Big soft tyre for a toy truck that crawls over household clutter. With four per truck we need 240,000 a year.

It fits a hard plastic rim of 17.4 mm radius. Round the rim runs a bead of 19.3 mm radius, 2.8 mm wide, centred on the tyre. On the bead stand 20 lugs, one every 18°, each 3.3 mm long round the rim, 2.8 mm wide and 20 mm in outer radius. They must stop the tyre from turning or walking off. A child stretches it on over the rim's inner end, which tapers, without tools or glue.

The gearing assumes a rolling radius of about 22.3 mm. The swing arm's face is 14.2 mm inboard of the tyre's middle. The wheel carries about 0.3 N, or up to 11 N when a hand leans on the truck, and turns at 40 rpm. It should look like a deep off-road tread and grip smooth floors.

The edge of the tyre, 17.3 mm in radius, must pass lugs at 20 mm. Slits part it into 20 flaps that swing out, so only the closed ring between the shoulders stretches, from 19 mm in radius, by about 5%. TPE takes that by hand, grips floors and can be injection moulded at this volume.

The tyre is one ring, 25 mm wide, which leaves 1.7 mm to the arm. It has 20 blocks to match the lugs. A tapered window through each block drops over a lug, so the tyre can neither turn nor creep sideways. Grooves between the blocks go down to 20 mm radius and leave a web of 0.7 mm, which lets the ring stretch.

Four slides form the tread, five blocks each. Groove walls far from a slide's pull would hook it, so they lean toward the pull. An undercut of up to 14° is left for the soft material to give. Slits in the shoulders let them bend as the mould opens.

Straight window walls would hook two of the five blocks. In the block 27° from each slide's pull, the window wall farther from the groove it opens into is 3 mm high and would hook the slide by 26°, or 1.3 mm, where the tread gives 0.6 mm. So from 20 mm radius, just above the lug, this wall stands 0.4 mm back and leans 13° toward the pull, which makes the window's mouth 0.9 mm wider. That leaves a hook of about 0.55 mm.

In the block 45° from each pull, the slide's foot in the window would catch the next block, across the groove that the window opens into, by 0.9 mm. So in front of the window, the next block's wall stands 0.5 mm farther back. That leaves about 0.6 mm, as in the rest of that groove.

The model, in FreeCAD:

```python
"""Tyre. Twenty blocks on a thin web."""

import FreeCAD as App
import Part
from FreeCAD import Vector
from math import radians, tan

DRAFT = 1
BEAD_R = 19.3
TYRE_R = 22.3
TYRE_W = 25
SEGMENTS = 20
TREAD = ((TYRE_R, 3), (22, 5.6), (21.6, 5.7), (21.2, 8.3), (18.7, TYRE_W / 2))  # radius, and distance from the tyre's middle
GROOVE_R, GROOVE_W, POCKET_W, WINDOW_W, WINDOW_L, WINDOW_JOG = 20, 1.4, 2.4, 3.5, 3.1, 0.95
TREAD_DRAFT, TREAD_UNDERCUT = 3, 14  # degrees; the soft tread gives 0.6 mm to let its slides out
ORIGIN, AXIS = Vector(0, 0, 0), Vector(0, 0, 1)


def outline(corners):
    """A flat face through the corners."""
    points = [Vector(*c) for c in corners]
    return Part.Face(Part.makePolygon(points + points[:1]))


def prism(corners, direction, turn):
    """An extruded outline, drawn at +x and turned about the tyre's axis."""
    return outline(corners).extrude(Vector(*direction)).rotated(ORIGIN, AXIS, turn)


TREAD_PITCH = 360 / SEGMENTS
QUARTER = [k * TREAD_PITCH - 45 for k in range(SEGMENTS // 4)]  # the blocks that one slide of the mould forms, from its pull


def tread_recess(turn, width, z0, z1):
    """A groove or pocket. The mouths are alike all round, but a wall that would hook its slide leans toward the pull"""
    def floor(way):
        lean = radians(max(TREAD_DRAFT, -way * turn - TREAD_UNDERCUT))
        return (GROOVE_R, way * (width / 2 - (TYRE_R - GROOVE_R) * tan(lean)), z0)

    corners = [floor(-1), (TYRE_R, -width / 2, z0), (TYRE_R, width / 2, z0), floor(1)]
    return prism(corners, (0, 0, z1 - z0), turn)


def window(turn):
    """An opening through the web that widens outward."""
    r0, height = 18.5, 5
    spread = height * tan(radians(DRAFT))
    x0, x1 = -WINDOW_JOG - WINDOW_W / 2, -WINDOW_JOG + WINDOW_W / 2
    z = WINDOW_L / 2
    wedge = Part.makeWedge(x0, r0, -z, -z - spread, x0 - spread,
                           x1, r0 + height, z, z + spread, x1 + spread)
    return wedge.rotated(ORIGIN, AXIS, turn - 90)  # the wedge widens along +y


edge, shoulder = TYRE_W / 2, TREAD[-2][1]
half = [*TREAD, (17.3, edge), (BEAD_R, 7.6)]

cutters = []
for turn in QUARTER:
    gap = turn + TREAD_PITCH / 2
    cutters.append(tread_recess(gap, GROOVE_W, -shoulder - 1, shoulder + 1))
    cutters.append(window(turn))
    jog = Part.makeBox(3, 3.3 - WINDOW_JOG, WINDOW_L, Vector(GROOVE_R, WINDOW_JOG, -WINDOW_L / 2))
    cutters.append(jog.rotated(ORIGIN, AXIS, turn))
    for way in (-1, 1):
        cutters.append(tread_recess(turn, POCKET_W, way * 3.5, way * (shoulder - 0.15)))
        slit = ((-0.35, shoulder), (0.35, shoulder), (0.55, edge + 1), (-0.55, edge + 1))
        cutters.append(prism([(16, y, way * z) for y, z in slit], (7, 0, 0), gap))
        for y in (1.4, -0.75):  # sipes on the shoulder
            sipe = ((21.5, 8.7), (20.5, 8.7), (18.3, edge + 0.1), (20, edge + 0.1))
            cutters.append(prism([(r, y, way * z) for r, z in sipe], (0, -0.65, 0), turn))
# Above the lugs, two walls stand back to let the slide out: one of the last window, and the next block's across the groove from the first
for turn, width in ((QUARTER[-1], WINDOW_W), (QUARTER[0] + TREAD_PITCH / 2, GROOVE_W + 1)):
    cutters.append(tread_recess(turn, width, -WINDOW_L / 2, WINDOW_L / 2))
cutter = cutters[0].multiFuse(cutters[1:]).removeSplitter()

profile = [*half, *[(r, -z) for r, z in reversed(half)]]
tyre = outline([(r, 0, z) for r, z in profile]).revolve(ORIGIN, AXIS, 360)
tyre = tyre.cut([cutter.rotated(ORIGIN, AXIS, k * 90) for k in range(4)])

result = tyre.removeSplitter()
Part.show(result)
```
